Design the armature sheet for a two-pole brushed motor. Each motor has a stack 45 mm long, and we build 20,000 motors a year.

Dimensions are from the shaft's axis:
- The shaft is Ø6 steel, knurled where the stack sits. The stack is pressed on in one stroke and must carry 0.15 N m.
- The magnets have a Ø27.8 bore and span 110° each. They send 0.4 mWb a pole through the stack.
- The commutator has 12 segments. There are 12 coils, and 56 wires of 0.4 mm copper must lie in each slot. They are wound in from outside by machine, over a thin insulating coat.

The motor turns at about 4,300 rpm, so the flux in the sheet goes through some 70 full cycles a second. Keep losses low, as the motor is sealed.

Flux that reverses in solid steel would heat it, so the armature is stacked from coated electrical sheet. At about 70 Hz, 0.5 mm M400-50A is thin enough: 90 sheets a motor, 1.8 million a year. In these numbers it is pierced and blanked in a progressive die.

The outside is Ø27, which leaves a 0.4 mm air gap. Twelve slots match the twelve coils. The teeth between them are 2 mm wide along their length: about 3.7 teeth lie under a magnet, and 0.4 mWb over 3.7 x 2 x 45 mm gives 1.2 T. Inside the slots 3 mm of steel remains round the bore, where half the flux passes at about 1.5 T.

Each slot runs from radius 6 to 12.5 mm and has about 19 mm² for 7 mm² of bare copper, with room for enamel, coating and the gaps between round wires. Its mouth is 1.6 mm, wide enough for the winder to lay in the wire. Corners are rounded 0.4 mm. The Ø5.92 bore grips the knurled shaft.

CAD program (CadQuery, mm):

```python
"""Lamination."""

from math import cos, pi, tan
import cadquery as cq

LAMINATION_T = 0.5
LAMINATION_BORE = 5.92
ARMATURE_D, SLOTS, SLOT_R, TOOTH_W, SLOT_MOUTH = 27, 12, (6, 12.5), 2, 1.6


def slot():
    """One armature slot about +x, between teeth of even width."""
    def half(radius):
        return radius * tan(pi / SLOTS) - TOOTH_W / 2 / cos(pi / SLOTS)
    inner, outer = SLOT_R
    mouth = (
        cq.Workplane("XY")
        .center((ARMATURE_D / 2 + outer) / 2, 0)
        .rect(2.5, SLOT_MOUTH)
        .extrude(LAMINATION_T)
    )
    return (
        cq.Workplane("XY")
        .polyline([(inner, -half(inner)), (outer, -half(outer)), (outer, half(outer)), (inner, half(inner))])
        .close()
        .extrude(LAMINATION_T)
        .edges("|Z")
        .fillet(0.4)
        .union(mouth)
    )


result = (
    cq.Workplane("XY")
    .circle(ARMATURE_D / 2)
    .circle(LAMINATION_BORE / 2)
    .extrude(LAMINATION_T)
)
cutter = slot()
for i in range(SLOTS):
    result = result.cut(cutter.rotate((0, 0, 0), (0, 0, 1), i * 360 / SLOTS))
```
